Moving table of a pneumatic slide: it carries 1 kg of tooling on two steel rails. Datum: x from the slide's rear with the table retracted, y from the middle, z from the machine plate.
- Rails: 76 long from x 4, 5 high, tops at z 19, inner faces at y ±7.3, 7.7 wide. M2.5 screws from below at x 15, 33, 51, 69, y ±11.5. One rail must be adjustable sideways to remove play.
- The fixed guide between them reaches z 19; the fixed body z 13.5 from y -17.7 to 17, and z 13 from y -17.7 to -20.
- Tools: M3 at x 20, 58, 96, y ±11.5; 3 mm dowels on the middle line.
- M3 machine screws with 5.5 mm heads go in from above at x 20, 43, 89.
- End plate at x 102: M3 at y ±16.2, z 18; 2 mm dowels at y ±9, z 21.3. Pull: 740 N.
- Stop block, 14.5 wide, at x 31.2 on the -y side: two M3, 7 apart, z 16.8; 270 N rearwards.
- A fixed bracket stands at y -20.5.

A channel section serves the whole length, so the table is sawn from a 6063-T6 extrusion, machined and hard anodised. It is 40 mm wide, which leaves 0.5 mm to the bracket.

One rail lies against the wall at y -15. The opposite wall stands 0.5 mm off its rail and holds four M2.5 set screws at the rail's mid-height, which push out the play.

The deck is 5 mm thick and tapped right through, so tool screws may enter 5 mm before they meet a rail. Above the guide it is hollowed by 0.6 mm for clearance. A shallow relief on top leaves two flat bands for the tool. Three 7 mm holes let the machine screws through.

Ahead of the rails the walls stay 6.5 mm thick, because the end plate's M3 threads need metal around them.

The stop block sits in a 1 mm deep seat whose rear flank takes the 270 N. A second, equal seat lies 19 mm behind it.

CAD program (FreeCAD, mm):

```python
"""Table."""

import math
import FreeCAD as App
import Part
from FreeCAD import Vector

FRONT = Vector(1, 0, 0)
PORT_SIDE = Vector(0, -1, 0)
SENSOR_SIDE = Vector(0, 1, 0)
UP = Vector(0, 0, 1)
DOWN = Vector(0, 0, -1)
SIDES = (-1, 1)
PITCH = {2: 0.4, 2.5: 0.45, 3: 0.5, 4: 0.7, 5: 0.8, 6: 1}
DRILL_POINT = 140
SPARE_PITCHES = 2
MOUTH = 0.2  # countersink of a tapped hole
BODY_PORT_Y = -20
BASE_XS = (20, 43, 66, 89)
LOCATOR_D, LOCATOR_DEPTH, LOCATOR_SLOT_L = 3.04, 3, 4  # hole and slot for ISO 2338 3 mm dowels: 3 H9 once anodised
SIDE_SEAT_DEPTH = 1
SIDE_SEAT_Y = BODY_PORT_Y + SIDE_SEAT_DEPTH
SIDE_SEAT_PLAY, LOADED_FLANK_PLAY = 0.2, 0.03  # of striker and bracket before anodising: in all, and at the flank that takes the blow
SIDE_SEAT_SHIFT = SIDE_SEAT_PLAY / 2 - LOADED_FLANK_PLAY
TABLE_REAR, TABLE_FRONT, TABLE_W, TABLE_TOP, TABLE_CHAMFER = 1, 102, 40, 24, 2
RELIEF_W, RELIEF_DEPTH = 15.6, 0.3
DECK_Z, VAULT_W, VAULT_H = 19, 14.2, 0.6
FIXED_WALL_Y, PRELOAD_WALL_Y, WALL_Z, LIP_W, LIP_H = -15, 15.5, 14, 1.4, 0.5
FRONT_WALL_Y, BAY_END, BAY_R = 13.5, 88, 3  # ahead of the rails the walls keep their extruded width for the end plate's screws
ACCESS_D, ACCESS_XS = 7, (BASE_XS[0], BASE_XS[1], BASE_XS[3])
TOOL_XS, TOOL_Y = (20, 58, 96), 11.5  # M3 tool holes
RAIL_SCREW_PITCH, RAIL_SCREWS, RAIL_SCREW_Y = 18, 4, 11.5
STRIKER_SEAT_XS = (12.2, 31.2)
PLATE_SCREW_Y, PLATE_SCREW_Z, PLATE_THREAD_L = 16.2, 18, 8  # M3, at half the height of the table's walls
PIN_D = 2
PIN_Y = 9
PIN_Z = 21.3
PIN_HOLE_L = 3.5
PIN_PILOT_D = 1.8
PIN_PILOT_L = 4.1
PIN_PRESS_D = PIN_D
RAIL_X = 4
RAIL_L = 76
ROLLER_Z = 16.5
RAIL_MID = RAIL_X + RAIL_L / 2
RAIL_SCREW_OFFSETS = [(k - (RAIL_SCREWS - 1) / 2) * RAIL_SCREW_PITCH for k in range(RAIL_SCREWS)]
STRIKER_L = 14.5
STRIKER_SCREW_PITCH = 7
STRIKER_SCREW_Z = 16.8
TOOL_HOLES = [Vector(x, s * TOOL_Y, TABLE_TOP) for s in SIDES for x in TOOL_XS]
DECK_HOLES = [Vector(RAIL_MID + x, s * RAIL_SCREW_Y, TABLE_TOP) for s in SIDES for x in RAIL_SCREW_OFFSETS]
PRELOAD_HOLES = [Vector(RAIL_MID + x, TABLE_W / 2, ROLLER_Z) for x in RAIL_SCREW_OFFSETS]
STRIKER_SEATS = [Vector(x + SIDE_SEAT_SHIFT, BODY_PORT_Y, DECK_Z) for x in STRIKER_SEAT_XS]
STRIKER_SEAT_HOLES = [Vector(x + s * STRIKER_SCREW_PITCH / 2, SIDE_SEAT_Y, STRIKER_SCREW_Z) for x in STRIKER_SEAT_XS for s in SIDES]
TABLE_END_HOLES = [Vector(TABLE_FRONT, s * PLATE_SCREW_Y, PLATE_SCREW_Z) for s in SIDES]
TABLE_PIN_HOLES = [Vector(TABLE_FRONT, s * PIN_Y, PIN_Z) for s in SIDES]


def tan(degrees):
    return math.tan(math.radians(degrees))


def drilled(point, way, d, depth):
    """A blind hole that ends in the drill's point."""
    return [Part.makeCylinder(d / 2, depth, point, way * -1),
            Part.makeCone(d / 2, 0, d / 2 / tan(DRILL_POINT / 2), point - way * depth, way * -1)]


def countersunk(point, way, d, edge=MOUTH):
    return [Part.makeCone(d / 2 + edge, d / 2 - edge, 2 * edge, point, way * -1)]


def tapped(point, way, size, length, blind=True):
    """A tapped hole with its countersink and, if blind, the tap drill's overrun."""
    tools = [Part.makeCylinder(size / 2, length, point, way * -1)] + countersunk(point, way, size)
    if blind:
        tools += drilled(point, way, size - PITCH[size], length + SPARE_PITCHES * PITCH[size])
    return tools


def locator_slot(x, y, z):
    r = LOCATOR_D / 2
    h = LOCATOR_SLOT_L / 2 - r
    a, b = Vector(x - h, y - r, z), Vector(x + h, y - r, z)
    c, d = Vector(x + h, y + r, z), Vector(x - h, y + r, z)
    wire = Part.Wire([
        Part.LineSegment(a, b).toShape(),
        Part.Arc(b, Vector(x + h + r, y, z), c).toShape(),
        Part.LineSegment(c, d).toShape(),
        Part.Arc(d, Vector(x - h - r, y, z), a).toShape(),
    ])
    return Part.Face(wire).extrude(DOWN * LOCATOR_DEPTH)


def table_outline():
    """The section in (y, z) ahead of the rails."""
    edge = TABLE_W / 2
    half = [(VAULT_W / 2 - VAULT_H, DECK_Z + VAULT_H), (VAULT_W / 2, DECK_Z), (FRONT_WALL_Y, DECK_Z), (FRONT_WALL_Y, WALL_Z), (edge - LIP_W - LIP_H, WALL_Z),
            (edge - LIP_W, WALL_Z - LIP_H), (edge, WALL_Z - LIP_H), (edge, TABLE_TOP - TABLE_CHAMFER), (edge - TABLE_CHAMFER, TABLE_TOP),
            (RELIEF_W / 2 + RELIEF_DEPTH, TABLE_TOP), (RELIEF_W / 2, TABLE_TOP - RELIEF_DEPTH)]
    return half + [(-y, z) for y, z in half[::-1]]


def pin_hole(point, way, d):
    """A reamed dowel hole with the drill's overrun."""
    return ([Part.makeCylinder(d / 2, PIN_HOLE_L, point, way * -1)]
            + countersunk(point, way, d)
            + drilled(point, way, PIN_PILOT_D, PIN_PILOT_L))


floor = TABLE_TOP - RELIEF_DEPTH
points = [Vector(TABLE_REAR, y, z) for y, z in table_outline()]
table = Part.Face(Part.makePolygon(points + points[:1])).extrude(FRONT * (TABLE_FRONT - TABLE_REAR))

bay = Part.makeBox(BAY_END - TABLE_REAR, PRELOAD_WALL_Y - FIXED_WALL_Y, DECK_Z - WALL_Z, Vector(TABLE_REAR, FIXED_WALL_Y, WALL_Z))
bay_corners = [e for e in bay.Edges
               if abs(e.CenterOfMass.x - BAY_END) < 0.001 and abs(e.Length - (DECK_Z - WALL_Z)) < 0.001]
table = table.cut(bay.makeFillet(BAY_R, bay_corners))

table = table.cut([Part.makeCylinder(ACCESS_D / 2, TABLE_TOP + 1, Vector(x, 0, 0)) for x in ACCESS_XS])
dowel_hole = Part.makeCylinder(LOCATOR_D / 2, LOCATOR_DEPTH, Vector(TOOL_XS[2], 0, floor), DOWN)
table = table.cut([dowel_hole, locator_slot(TOOL_XS[1], 0, floor)])

seat_l = STRIKER_L + SIDE_SEAT_PLAY
table = table.cut([Part.makeBox(seat_l, SIDE_SEAT_DEPTH, TABLE_TOP, p - Vector(seat_l / 2, 0, TABLE_TOP / 2)) for p in STRIKER_SEATS])

holes = []
for p in TOOL_HOLES:
    holes += tapped(p, UP, 3, TABLE_TOP - DECK_Z, blind=False)
for p in DECK_HOLES:
    holes += tapped(p, UP, 2.5, TABLE_TOP - DECK_Z, blind=False)
    holes += countersunk(Vector(p.x, p.y, DECK_Z), DOWN, 2.5)
for p in STRIKER_SEAT_HOLES:
    holes += tapped(p, PORT_SIDE, 3, FIXED_WALL_Y - SIDE_SEAT_Y, blind=False)
for p in PRELOAD_HOLES:
    holes += tapped(p, SENSOR_SIDE, 2.5, TABLE_W / 2 - PRELOAD_WALL_Y, blind=False)
for p in TABLE_END_HOLES:
    holes += tapped(p, FRONT, 3, PLATE_THREAD_L)
for p in TABLE_PIN_HOLES:
    holes += pin_hole(p, FRONT, PIN_PRESS_D)
table = table.cut(holes)

result = table.removeSplitter()
Part.show(result)
```
